An inductive switch has to watch flags on a crank inside a sealed gearbox, yet be changed from below without opening it. Design its mount.

Datum: underside of the 11 mm thick floor; origin at the crank's axis; X points along the switch.
- Flags: tips at a radius of 21.5 mm, heights 27.5 to 34 mm.
- Switch: M5 x 0.5, 20 mm long, sensing gap 0.8 mm, axis at 29.5 mm, locked by a nut 8 mm across flats. Its 3 mm lead leaves the rear end.
- Floor window: 18.06 mm wide with round ends, centred at X = 32 and 52 mm. Round it is a recess 3.5 mm deep, with M4 threads at X = 15 and 65 mm. A hole of 8 mm through the floor at X = 24 mm notches the window's end, to let the switch's tip through.
- Plug: M8 panel type, thread 7 mm long, hexagon 11 mm, reaching 10.5 mm down from its seat. Nothing may stand below the floor, and a socket must reach the hexagon.
- A wheel turns at 35 mm.
- Grease inside; 60 a year.

One block carries switch, lead and plug, so they come out together after two screws. I mill it from aluminium 6061, since it carries no load.

The body is 18 mm wide and fills the window with 0.06 mm of play. A flange of 3.5 mm lies flush in the recess, with countersunk M4 screws in an ear at each end.

At the crank's end a tower rises to 33.5 mm, 1.5 mm under the wheel. Its thread holds the switch over 11 mm, with the tip 0.7 mm out in front and the nut behind. Beyond X = 34 mm the body drops to 18 mm, so the lead can bend down into the plug.

The plug sits 11 mm up in a 16.2 mm well, which takes a socket and hides the plug's end by 0.5 mm. The well leaves only 0.9 mm of wall at the sides, which the window backs up.

The model, in CadQuery:

```python
"""Switch carrier."""

import math
import cadquery as cq

clearance_hole = {2: 2.2, 4: 4.5, 5: 5.5, 6: 6.6, 8: 9, 10: 10.5}
countersink = {4: 9, 5: 11.3, 6: 13.5}
plug_thread = (8, 0.5)
plug_thread_l = 7
base_z = 2
floor_t = 9
floor_z = base_z + floor_t
switch_thread = (5, 0.5)
count_switch_z = 29.5
carrier_w = 18
carrier_ends = (32, 52)
carrier_well_d = 16.2
carrier_screws = (15, 65)
carrier_ear_r = 6
carrier_flange_t = 3.5
tower_back, tower_h = 34, 33.5
carrier_h = floor_z + plug_thread_l


def polar(x, radius, angle):
    return x + radius * math.cos(math.radians(angle)), radius * math.sin(math.radians(angle))


def carrier_body():
    """The switch carrier's body."""
    return (
        cq.Workplane("XY")
        .center(sum(carrier_ends) / 2, 0)
        .slot2D(carrier_ends[1] - carrier_ends[0] + carrier_w, carrier_w)
        .extrude(tower_h)
    )


def carrier_flange():
    """The switch carrier's flange, which tapers from the body to an ear at each end."""
    body_r, ear_r = carrier_w / 2, carrier_ear_r
    (end_1, end_2), (screw_1, screw_2) = carrier_ends, carrier_screws
    angle_1, angle_2 = [
        math.degrees(math.acos((body_r - ear_r) / (screw - end)))
        for end, screw in zip(carrier_ends, carrier_screws)
    ]
    return (
        cq.Workplane("XY")
        .moveTo(screw_1 - ear_r, 0)
        .threePointArc(polar(screw_1, ear_r, (180 + angle_1) / 2), polar(screw_1, ear_r, angle_1))
        .lineTo(*polar(end_1, body_r, angle_1))
        .threePointArc(polar(end_1, body_r, (angle_1 + 90) / 2), (end_1, body_r))
        .lineTo(end_2, body_r)
        .threePointArc(polar(end_2, body_r, (90 + angle_2) / 2), polar(end_2, body_r, angle_2))
        .lineTo(*polar(screw_2, ear_r, angle_2))
        .threePointArc(polar(screw_2, ear_r, angle_2 / 2), (screw_2 + ear_r, 0))
        .mirrorX()
        .extrude(carrier_flange_t)
    )


carrier = carrier_body().union(carrier_flange())

# behind the tower that holds the switch, its lead bends down into the plug
carrier = carrier.cut(
    cq.Workplane("XY")
    .box(carrier_screws[1], carrier_w, tower_h, centered=(False, True, False))
    .translate((tower_back, 0, carrier_h))
)
carrier = carrier.cut(
    cq.Workplane("YZ")
    .center(0, count_switch_z)
    .circle(switch_thread[0] / 2)
    .extrude(carrier_ends[1])
)

carrier = (
    carrier.faces("<Z")
    .workplane(origin=(0, 0, 0))
    .pushPoints([(carrier_ends[1], 0)])
    .cboreHole(plug_thread[0], carrier_well_d, floor_z)
)
carrier = (
    carrier.faces("<Z")
    .workplane(origin=(0, 0, 0))
    .pushPoints([(x, 0) for x in carrier_screws])
    .cskHole(clearance_hole[4], countersink[4], 90)
)

result = carrier
```
